This piece closes a notch low in the front of a mobile robot, holds its charging contacts and lets a laser scanner look out. Heights are from the floor plate's top, other distances from the robot's axis.

- Notch: 152 mm wide at 5 mm height, 128 mm at 52 mm, in a 3 mm skirt. The skirt's outer face is 229 mm ahead at the plate and 241 mm at 52 mm height, curved to about 370 mm radius. Its 3 mm floor lies on the plate and is cut away 150 mm wide, up to 215 mm ahead, with 4 mm corners. The body shell begins at 52 mm height.
- Floor plate: two M4 threads, 66 mm to each side and 207 mm ahead.
- Scanner: 186 mm ahead, beam at 39 mm height; it needs 50 degrees to each side.
- Two contact bars, 44 x 6 mm and 9 mm deep, centred 26 mm to each side at 22 mm height, their backs 226 mm ahead. Each has two M3 threads, 28 mm apart.
- Docking presses on the contacts with up to 220 N.

Floors are mopped wet. Yearly need: 200.

Curved front, pockets, slit and feet in one piece suit sintered PA12; at 200 a year no tool pays.

The front follows the skirt, set back 2 mm, with 0.4 mm of play round the notch. The lumps that join it to the feet are trimmed to stay 1 mm behind its face; left square, they would come through it by up to 1.4 mm at its lower outer corners. A slit of 116 x 11 mm at beam height gives the scanner just over 50 degrees to each side. The contacts sit in pockets with 0.4 mm of play, on a 4 mm bed that their screws pass through.

The docking force decides the feet. Each has a 4 mm sole for its M4 screw, a 15 x 3 mm upright and two 3 mm gussets behind it. Half the force, 110 N, acts 18 mm above the sole: 2 N m, or about 8 MPa at the gussets' tips. The gussets point backward, so docking presses them instead of pulling them open.

Sole and upright are rounded by 2 mm at their front corners, so that the outer ones clear the skirt's floor by 0.9 mm. Left square, they would clear it by only 0.1 mm, less than the 0.25 mm by which the screw holes let the part shift.

CAD program (FreeCAD, mm):

```python
"""Dock block. Fills the skirt's notch: the lidar looks through its slit. z = 0 is the ground, 28 mm under the floor plate's top; the front faces -y."""

import math
import FreeCAD as App
import Part
from FreeCAD import Vector

CORNER, FLANK = 50, 135  # centres of the corner arcs; the flank arcs' centres lie this far behind the axis
STEP = math.hypot(CORNER + FLANK, CORNER)  # flank radius less corner radius
SHELL_Z = 80
SKIRT_FOOT = 229
SKIRT_TOP = 241
SKIRT_EDGE = 6
NOTCH_Z, NOTCH_FOOT, NOTCH_TOP = 33, 76, 64
FLOOR_Z = 13
FLOOR_T = 15
FLOOR_TOP = FLOOR_Z + FLOOR_T
SKIRT_SLOPE = (SKIRT_TOP - SKIRT_FOOT) / (SHELL_Z - FLOOR_TOP)
DOCK_BOLTS, CONTACT, CONTACT_X, CONTACT_Y, CONTACT_Z, CONTACT_PITCH = [(-66, -207), (66, -207)], (44, 6, 9), 26, -226, 50, 28
CLEAR = {3: 3.4, 4: 4.5, 5: 5.5, 6: 6.6}


def rim(size, z):
    """The body's outline at a height."""
    r = size + FLANK - STEP
    far = CORNER + r * (CORNER + FLANK) / STEP
    near = CORNER + r * CORNER / STEP
    middle = CORNER + r * math.sqrt(0.5)
    quarter = [(far, -near), (size, 0), (far, near), (middle, middle)]
    points = []
    for _ in range(4):
        points += [Vector(x, y, z) for x, y in quarter]
        quarter = [(-y, x) for x, y in quarter]
    points.append(points[0])
    return Part.Wire([Part.Arc(*points[i:i + 3]).toShape() for i in range(0, 16, 2)])


def rounded(solid, r):
    """A solid with its edges along y rounded."""
    return solid.makeFillet(r, [e for e in solid.Edges if e.BoundBox.YLength > 1])


def skirt_body(inset=0, top=SHELL_Z):
    foot = FLOOR_TOP + inset
    body = Part.makeLoft([rim(SKIRT_FOOT + (z - FLOOR_TOP) * SKIRT_SLOPE - inset * math.hypot(1, SKIRT_SLOPE), z) for z in (foot, top)], True, True)
    return body.makeFillet(SKIRT_EDGE - inset, [e for e in body.Edges if e.CenterOfMass.z < foot + 0.1])


def notch_prism(play=0):
    top = SHELL_Z + 20
    half = NOTCH_FOOT + (NOTCH_TOP - NOTCH_FOOT) * (top - NOTCH_Z) / (SHELL_Z - NOTCH_Z)
    points = [(play - NOTCH_FOOT, NOTCH_Z + play), (NOTCH_FOOT - play, NOTCH_Z + play), (half - play, top), (play - half, top)]
    outline = Part.makePolygon([Vector(x, -200, z) for x, z in points + points[:1]])
    return rounded(Part.Face(outline).extrude(Vector(0, -50, 0)), 4)


def foot_prism(depth, z0, z1):
    """A foot round its screw, so deep from its front; the front corners are rounded to clear those of the skirt's floor."""
    foot = Part.makeBox(15, depth, z1 - z0, Vector(-7.5, -7, z0))
    return foot.makeFillet(2, [e for e in foot.Edges if e.BoundBox.ZLength > 1 and e.CenterOfMass.y < -6.9])


def stadium(width, height, z):
    """A slot through the front, its middle at a height."""
    r = height / 2
    x = width / 2 - r
    y = -200
    outline = Part.Wire([
        Part.LineSegment(Vector(-x, y, z - r), Vector(x, y, z - r)).toShape(),
        Part.Arc(Vector(x, y, z - r), Vector(x + r, y, z), Vector(x, y, z + r)).toShape(),
        Part.LineSegment(Vector(x, y, z + r), Vector(-x, y, z + r)).toShape(),
        Part.Arc(Vector(-x, y, z + r), Vector(-x - r, y, z), Vector(-x, y, z - r)).toShape(),
    ])
    return Part.Face(outline).extrude(Vector(0, -50, 0))


front = skirt_body(2, SHELL_Z - 0.5).common(notch_prism(0.4)).cut(skirt_body(4.5))

inner = skirt_body(3)
back = CONTACT_Y + 4
bar = Part.makeBox(2 * DOCK_BOLTS[1][0], back + 250, 14, Vector(-DOCK_BOLTS[1][0], -250, CONTACT_Z - 7))
pieces = [inner.common(rounded(bar, 2))]

for x, y in DOCK_BOLTS:  # lumps that join the feet to the front, trimmed to stay behind its face
    lump = Part.makeBox(12, 9, CONTACT_Z + 7 - (NOTCH_Z + 1), Vector(x - 6, y - 15.5, NOTCH_Z + 1))
    pieces.append(inner.common(lump))

foot = [foot_prism(14, FLOOR_TOP, FLOOR_TOP + 4), foot_prism(3, FLOOR_TOP, CONTACT_Z + 7)]  # sole and upright
for x in (-7.5, 4.5):  # gussets, for the knock of docking
    gusset = Part.makePolygon([Vector(x, y, z) for y, z in [(-4, FLOOR_TOP + 4), (7, FLOOR_TOP + 4), (-4, CONTACT_Z + 7), (-4, FLOOR_TOP + 4)]])
    foot.append(Part.Face(gusset).extrude(Vector(3, 0, 0)))
for x, y in DOCK_BOLTS:
    pieces += [piece.translated(Vector(x, y, 0)) for piece in foot]

block = front.multiFuse(pieces).removeSplitter()

for x, y in DOCK_BOLTS:
    block = block.cut(Part.makeCylinder(CLEAR[4] / 2, 4, Vector(x, y, FLOOR_TOP)))
block = block.cut(stadium(116, 11, 67))

width, height = CONTACT[0] + 0.4, CONTACT[1] + 0.4
for x in (-CONTACT_X, CONTACT_X):
    block = block.cut(Part.makeBox(width, 20, height, Vector(x - width / 2, CONTACT_Y - 20, CONTACT_Z - height / 2)))
    for s in (-1, 1):
        block = block.cut(Part.makeCylinder(CLEAR[3] / 2, 5, Vector(x + s * CONTACT_PITCH / 2, CONTACT_Y, CONTACT_Z), Vector(0, 1, 0)))

result = block.removeSplitter()
Part.show(result)
```
